A battery hatch on a welding robot's base has to close against dust, spatter and splashed water. This is the seal under it.
- Hatch: flat steel plate, 84 × 72, corners rounded to 6.
- Window in the panel below: 64 × 56, corners rounded to 14.
- Four M4 screws at ±36 and ±30 from the common centre pass through the joint.
- Both faces are flat and powder-coated. The closed gap should be about 1.2.
- Oil and grease may get on it.
- The hatch is opened every few years to change the battery, and the seal should come off whole and go back.
- 3,000 a year.

Oil and grease point to NBR. The seal is flat and the outline simple, so it is cut from sheet on a steel-rule die, holes and window in the same stroke.

It is 1.5 thick. Squeezed to the 1.2 gap it gives up 20%, enough to follow the coating's unevenness without bulging much into the window.

The outline is the hatch's and the opening is the window's. This leaves a rim 10 wide at the sides and 8 at top and bottom, wider at the corners because of the 14 radius. The screws pass through the gasket in 4.5 holes just there, so they also keep it in place while the hatch is put back. One closed piece has no joints to leak, and can be lifted off and used again.

The model, in OpenSCAD:

```openscad
// Hatch gasket.

$fn = 96;

CLEAR = 4.5;  // clearance hole for an M4 screw
GASKET_T = 1.5;
HATCH_SIZE = [84, 72, 6];  // length, width, corner radius
HATCH_WINDOW = [64, 56, 14];
HATCH_SCREWS = corners(36, 30);
eps = 0.01;

function corners(u, v) = [[u, v], [-u, v], [-u, -v], [u, -v]];

module rectangle_rounded(size) {
    r = size[2];
    offset(r = r)
        square([size[0] - 2 * r, size[1] - 2 * r], center = true);
}

// A flat piece with the outline of its children; holes of diameter d at the spots.
module plate(thick, spots, d) {
    difference() {
        linear_extrude(height = thick)
            children();
        for (p = spots)
            translate([p[0], p[1], -eps])
                cylinder(d = d, h = thick + 2 * eps);
    }
}

plate(GASKET_T, HATCH_SCREWS, CLEAR)
    difference() {
        rectangle_rounded(HATCH_SIZE);
        rectangle_rounded(HATCH_WINDOW);
    }
```
